- The fixed internal gear of a small planetary stage. It takes a reaction of 13.5 N m at peak, in both directions.
- It meshes with three planets of 21 teeth, module 0.8, 20°, whose axes circle at 16.8 mm from the centre. Their teeth are thinned by 0.04 mm.
- Datum: the floor of its seat in a steel housing. The planets' teeth lie from 1.1 to 12.9 mm above it.
- Seat: 68 mm bore, 12 mm deep, widening to 70 mm above.
- Three 4 mm dowels stand 14 mm out of the floor on a 60 mm circle at 100°, 220° and 340°.
- A motor plate closes the room 16.5 mm above the datum.
- It is fitted last, over planets already in place. Greased; 500 a year.

Planets of 21 teeth at 16.8 mm need a ring of 63 teeth. I turn it from 42CrMo4 tube, broach the teeth and harden them; the press seat is ground afterwards.

It is 14 mm long, so it covers the planets' teeth by 1.1 mm at each end and stays 2.5 mm clear of the motor plate. The outside is 68.04 mm, a light press that centres it. The dowels take the torque: 13,500 / 30 / 3 = 150 N each. Their holes have 0.03 mm of play and leave 1.8 mm to the tooth roots.

The dowels are as tall as the ring, and the press seat begins 2 mm below their tips, so the ring is lined up before it becomes tight.

The tooth tips are cut back to 49.2 mm, which leaves 0.4 mm to the planets' roots. The end that meets the planets first has a 1 mm chamfer. The teeth are thinned by 0.04 mm because their flanks aren't ground.

CAD program (CadQuery, mm):

```python
"""First ring."""

import math
import cadquery as cq


def polar(radius, angle):
    return radius * math.cos(math.radians(angle)), radius * math.sin(math.radians(angle))


def circle_of(diameter, count, start=0):
    return [polar(diameter / 2, start + 360 * k / count) for k in range(count)]


PRESS = 0.02
SLIP = 0.03
EDGE, LEAD, RAMP = 0.3, 0.5, 1  # chamfers: broken edge, lead-in, lead-in for a seal or a tooth's end
PRESSURE_ANGLE, PLANETS, PLANET_TURN = 20, 3, 40
MODULE_1 = 0.8
RING_1 = 63
BACKLASH_1 = 0.04
RING_1_TIP = 49.2
PILLAR_TURN = PLANET_TURN + 180 / PLANETS
CAP_DOWEL = (4, 20)
RING_1_D = 68
RING_1_L = 14
RING_DOWELS = circle_of(60, PLANETS, PILLAR_TURN)


def flank(module, teeth, thinning, low, high, count):
    """(radius, degrees from the tooth's middle) along an involute."""
    alpha, pitch_r = math.radians(PRESSURE_ANGLE), module * teeth / 2
    base = pitch_r * math.cos(alpha)
    half = (math.pi * module / 2 - thinning) / (2 * pitch_r) + math.tan(alpha) - alpha
    low = max(low, base)
    radii = [low + (high - low) * k / (count - 1) for k in range(count)]
    return [(r, math.degrees(half - math.tan(math.acos(base / r)) + math.acos(base / r))) for r in radii]


def gear_sketch(module, teeth, backlash, ring_tip):
    """The room inside a ring gear, with a tooth space on +x."""
    low, high = ring_tip / 2 - 0.1, module * teeth / 2 + 1.25 * module
    (start, foot), (middle, waist), (end, land) = flank(module, teeth, -backlash, low, high, 3)
    sketch = cq.Workplane("XY").moveTo(*polar(start, -foot))
    for k in range(teeth):
        turn = 360 * k / teeth
        if k:
            sketch = sketch.lineTo(*polar(start, turn - foot))
        sketch = (
            sketch.threePointArc(polar(middle, turn - waist), polar(end, turn - land))
            .lineTo(*polar(end, turn + land))
            .threePointArc(polar(middle, turn + waist), polar(start, turn + foot))
        )
    return sketch.close()


RING_1_FIT_D = RING_1_D + 2 * PRESS

ring = (
    cq.Workplane("XY")
    .circle(RING_1_FIT_D / 2)
    .extrude(RING_1_L)
    .edges("%CIRCLE")
    .chamfer(LEAD)
    .faces(">Z")
    .workplane(origin=(0, 0, 0))
    .hole(RING_1_TIP)
    .faces("<Z")
    .edges(cq.selectors.RadiusNthSelector(0))
    .chamfer(RAMP)
)

# ring dowels
ring = (
    ring.faces(">Z")
    .workplane(origin=(0, 0, 0))
    .pushPoints(RING_DOWELS)
    .hole(CAP_DOWEL[0] + SLIP)
    .faces("<Z")
    .edges(cq.selectors.RadiusNthSelector(0))
    .chamfer(EDGE)
)

result = ring.cut(gear_sketch(MODULE_1, RING_1, BACKLASH_1, RING_1_TIP).extrude(RING_1_L))
```
